- A lifter hangs from an eye in a 10 mm steel head plate that is joggled backward above two legs. This piece ties the joggle down to the right leg.
- Datum: y = 0 on the plate's front face, positive backward; z = 0 on the leg's cap; x = 0 lies 145 mm to the right of the eye.
- Head plate: its back face stands at y = 10 up to z = 34. From there its underside rises backward at 30° to the horizontal, as far as the next bend at y = 59. The inside bend radius is 12. Along the slope, the plate's right edge tapers toward the eye, from x = 17 at y = 16 to x = -15 at y = 59.
- Leg cap: x from -16 to 34, y from -5 to 35. Keep 5 mm free at the back for the weld.
- Load on this leg: 3.4 kN upward in the plane y = 65, and twice that at proof.
- Plate and cap are weldable structural steel, painted after welding.
- 300 a year.

The pull acts 55 mm behind the leg's middle: 187 Nm. The head plate alone, on a foot 50 wide, has its middle at y = 5, 60 mm from the pull: it would take 204 Nm and see about 245 N/mm², and 490 at proof. A 15 mm web behind it, with its heel at y = 25, brings that to about 80, and 160 at proof. S355 suits this and welds to its neighbours.

The web is turned 38° toward the eye, because the load comes from that side. So turned, it also follows the plate's tapered edge, about 1 mm inside it. It reaches 32 mm beyond its heel, so it holds the slope nearly up to the second bend.

The back edge rises from the heel and turns through a 20 mm radius toward the nose, without a sharp corner. The nose keeps about 9 mm of height under the slope.

The blank is laser cut. Since the web stands askew, its front and top edges meet the plate at an angle. They get about 1 mm of stock and are milled to the plate's shape, bend included.

The part in OpenSCAD (millimetres):

```openscad
// Right gusset.

$fn = 96;

eps = 1;

LEG_W = 50;
LEG_D = 30;
HEAD_T = 10;
HEAD_BEND_R = 12;
HEAD_BEND = 60;
HEAD_Y = -10;
HEAD_KNEE = 40;
HEAD_OFFSET = 60;
GUSSET_T = 15;
GUSSET_SKEW = 38;
GUSSET_WAIST = 10;
GUSSET_R = 20;
GUSSET_HEEL = LEG_D / 2 - HEAD_Y;  // behind the head plate's front
GUSSET_NOSE = [32, 48];  // from the heel along the gusset and up

HEAD_ELBOW = HEAD_KNEE + HEAD_OFFSET / tan(HEAD_BEND);

// Height of the sloped plate's underside at y.
function underside(y) = HEAD_KNEE - HEAD_T / sin(HEAD_BEND) + y / tan(HEAD_BEND);

// Rounds the inner corners only.
module fillet_inner(r) {
    offset(r = -r) offset(delta = r) children();
}

// The space taken by the head plate and all that is ahead of it, as (y, z).
module head_section() {
    fillet_inner(HEAD_BEND_R)
        polygon([
            [-HEAD_T, -eps],
            [HEAD_T, -eps],
            [HEAD_T, underside(HEAD_T)],
            [HEAD_OFFSET, underside(HEAD_OFFSET)],
            [HEAD_OFFSET, HEAD_ELBOW],
            [-HEAD_T, HEAD_ELBOW]
        ]);
}

// Its front and top edges have stock for their bevels.
module gusset_blank() {
    bevel = GUSSET_T / 2 * tan(GUSSET_SKEW);
    front = (HEAD_T - GUSSET_HEEL) / cos(GUSSET_SKEW) - bevel - 1;
    top = [for (u = [GUSSET_NOSE[0], front])
        [u, underside(GUSSET_HEEL + (u + bevel) * cos(GUSSET_SKEW)) + 1]];
    fillet_inner(GUSSET_R)
        polygon(concat([[front, 0], [0, 0], [0, GUSSET_WAIST], GUSSET_NOSE], top));
}

// Stands on a leg's cap and props the joggle along its tapered edge up to the second bend.
// At the rated load, its welds see about 90 N/mm2.
module head_gusset(side) {
    difference() {
        // Stands on the gusset's heel, and points back and toward the eye.
        translate([0, GUSSET_HEEL, 0])
            rotate([90, 0, 90 + side * GUSSET_SKEW])
                linear_extrude(GUSSET_T, center = true)
                    gusset_blank();
        rotate([90, 0, 90])
            linear_extrude(2 * LEG_W, center = true)
                head_section();
    }
}

head_gusset(1);
```
